- Shields the shin of an artificial leg from knocks, while its finish stays visible.
- Datum: the knee axis. Depths go down from it.
- The outline to follow is 48 mm wide at 243 mm depth, 68 mm at 160 mm and 82 mm at 80 mm. The knee's cover fills it only at the sides, behind the axis and down to 126 mm; in front of that and below it stands the shin's frame, about 50 mm wide.
- The knee's cover has a round nub on each side, 99 mm down and 32 mm behind the axis, 3.8 mm across. It bridges the play and reaches 0.8 mm into the protector's wall.
- A cuff round the foot of the shin hides everything from 200 to 255 mm and has a ledge at 241 mm. In the ledge, 26.5 mm in front of the axis, is a pocket for a gate's stub, 4 mm across and 1 mm deep. The cuff's two nubs point inward, 215 mm down and 4 mm behind.
- The calf must stay open for a charger.
- At most 100 mm wide.
- The wearer takes it off by hand, without tools.
- 150 a year, all alike.

It must be clear, tough and springy, which points to polycarbonate. Sheet drawn over a form would thin out at the deepest curves, and printed plastic is not clear. Since every piece is the same, a simple mould is worth having even for 150 a year.

The shape keeps that mould simple. The shell widens steadily upward and is open behind, so it leaves the core without slides. The four 4 mm catch holes are drilled afterwards in a jig. The gate sits on the lower rim, which the cuff hides, in the middle of the front. Its stub is trimmed to less than 1 mm, so that it fits the pocket and the rim lands on the ledge.

The wall is 2 mm, with 0.3 mm of play over the outline, and the widest place measures about 86 mm. The open back lets the sides spread off the upper nubs, and pinching the foot frees it from the cuff.

The model, in CadQuery:

```python
"""Protector, from the knee axis: y backward, z up. Clips onto the sides of the knee's cover, and spreads to come off. Pinched, it lets the cuff slide down."""

from math import cos, hypot, radians, sin
import cadquery as cq

THROUGH = 400


def polar(length, angle, start=(0, 0)):
    return (start[0] + length * cos(radians(angle)), start[1] + length * sin(radians(angle)))


CALF = [(-243, -24, 24, -25, 32, 2.2), (-200, -28.5, 28.5, -29, 37, 2.4), (-160, -34, 34, -34, 54, 2.7), (-125, -38, 38, -37.5, 67, 2.9), (-80, -40.5, 40.5, -39.3, 72, 3.1),
        (-56, -38.5, 38.5, -40, 72, 3.3), (-33, -36.5, 36.5, -40.5, 64, 3.6), (0, -38.5, 38.5, -41, 58, 3.6), (20, -39, 39, -40, 56, 3.6), (30, -38.5, 38.5, -38, 55, 3.6)]
GUARD = [*CALF[:4], (-80, -41, 41, -39.5, 72.5, 3.1), (-38, -42, 42, -41.3, 74, 3.25)]  # the protector widens on upward, so that it leaves its mould
PROTECTOR_PLAY, PROTECTOR_WALL = 0.3, 2
PROTECTOR_SKIN = PROTECTOR_PLAY + PROTECTOR_WALL
PROTECTOR_TOP = [(-60, -44, 0), (-31, -46, 8), (-22, -82, 20), (20, -87, 60), (90, -100, 0)]
PROTECTOR_FOOT = -241
PROTECTOR_BACK = (16, 62)
PROTECTOR_CATCHES = [(32, -99), (4, -215)]
CATCH_D = 4


def outline(corners):
    """A polygon; a third number rounds that corner."""
    points = [c[:2] for c in corners]
    sketch = cq.Sketch().polygon([*points, points[0]])
    for u, v, *radius in corners:
        if any(radius):
            sketch = sketch.vertices(cq.selectors.NearestToPointSelector((u, v, 0))).fillet(radius[0]).reset()
    return sketch


def across(sketch, width=THROUGH):
    """Extrudes a side view evenly about the middle plane."""
    return cq.Workplane("YZ", origin=(-width / 2, 0, 0)).placeSketch(sketch).extrude(width)


def eased(rows, marks, where):
    """The row at a place between the marks, on curves that pass through all rows and never overshoot them."""
    rates = [[(v - u) / (t - s) for u, v in zip(a, b)] for a, b, s, t in zip(rows, rows[1:], marks, marks[1:])]
    slopes = [rates[0], *([2 * p * q / (p + q) if p * q > 0 else 0 for p, q in zip(a, b)] for a, b in zip(rates, rates[1:])), rates[-1]]
    k = min(max(sum(m <= where for m in marks), 1), len(rows) - 1) - 1
    h = marks[k + 1] - marks[k]
    t = (where - marks[k]) / h
    return [(1 + 2 * t) * (1 - t) ** 2 * a + t * (1 - t) ** 2 * h * p + t * t * (3 - 2 * t) * b + t * t * (t - 1) * h * q for a, b, p, q in zip(rows[k], rows[k + 1], slopes[k], slopes[k + 1])]


def girth(z, x0, x1, y0, y1, fullness, egg=0.0, count=28):
    """Points round one row, from the back; fullness 2 is an ellipse, 4 nearly square."""
    points = []
    for k in range(count):
        u, v = polar(1, 97 + 360 * k / count)
        reach = (abs(u) ** fullness + abs(v) ** fullness) ** (-1 / fullness)
        points.append(cq.Vector((x0 + x1) / 2 + (x1 - x0) / 2 * u * reach * (1 - egg * v * reach), (y0 + y1) / 2 + (y1 - y0) / 2 * v * reach, z))
    return points


def sculpted(rows, grow=0.0, past=(0, 0), count=22):
    """A loft through the rows, grown square to its skin; past moves its lower and upper end outward."""
    marks = [0]
    for a, b in zip(rows, rows[1:]):
        marks.append(marks[-1] + hypot(b[0] - a[0], sum(abs(v - u) for u, v in zip(a[1:5], b[1:5])) / 3))
    grid = [girth(*eased(rows, marks, marks[-1] * i / (count - 1))) for i in range(count)]
    wires = []
    for i, ring in enumerate(grid):
        below, above = grid[max(i - 1, 0)], grid[min(i + 1, count - 1)]
        points = [p + (ring[(j + 1) % len(ring)] - ring[j - 1]).cross(above[j] - below[j]).normalized() * grow for j, p in enumerate(ring)]
        if i in (0, count - 1):
            level = sum(p.z for p in points) / len(points) + (past[1] if i else -past[0])
            points = [cq.Vector(p.x, p.y, level) for p in points]
        edge = cq.Edge.makeSpline(points, periodic=True, parameters=list(range(len(points) + 1)))
        wires.append(cq.Wire.assembleEdges([edge]))
    return cq.Workplane(obj=cq.Solid.makeLoft(wires))


def beyond(line, level):
    """The side view between a line (y, z, radius) and a height."""
    return outline([*line, (line[-1][0], level), (line[0][0], level)])


def protector_room():
    return sculpted(GUARD, PROTECTOR_PLAY, past=(0.5, 0.5))


def protector_body():
    (front, top, _), (low, high) = PROTECTOR_TOP[0], PROTECTOR_BACK
    return (
        sculpted(GUARD, PROTECTOR_SKIN)
        .intersect(across(beyond(PROTECTOR_TOP, PROTECTOR_FOOT - 1)))
        .intersect(across(outline([(front, PROTECTOR_FOOT), (low, PROTECTOR_FOOT), (high, top), (front, top)])))
    )


# It ends inside the cuff, on the cuff's ledge
catches = cq.Workplane("YZ", origin=(-THROUGH / 8, 0, 0)).pushPoints(PROTECTOR_CATCHES).circle(CATCH_D / 2).extrude(THROUGH / 4)
protector = protector_body().cut(protector_room()).cut(catches)

result = protector
```
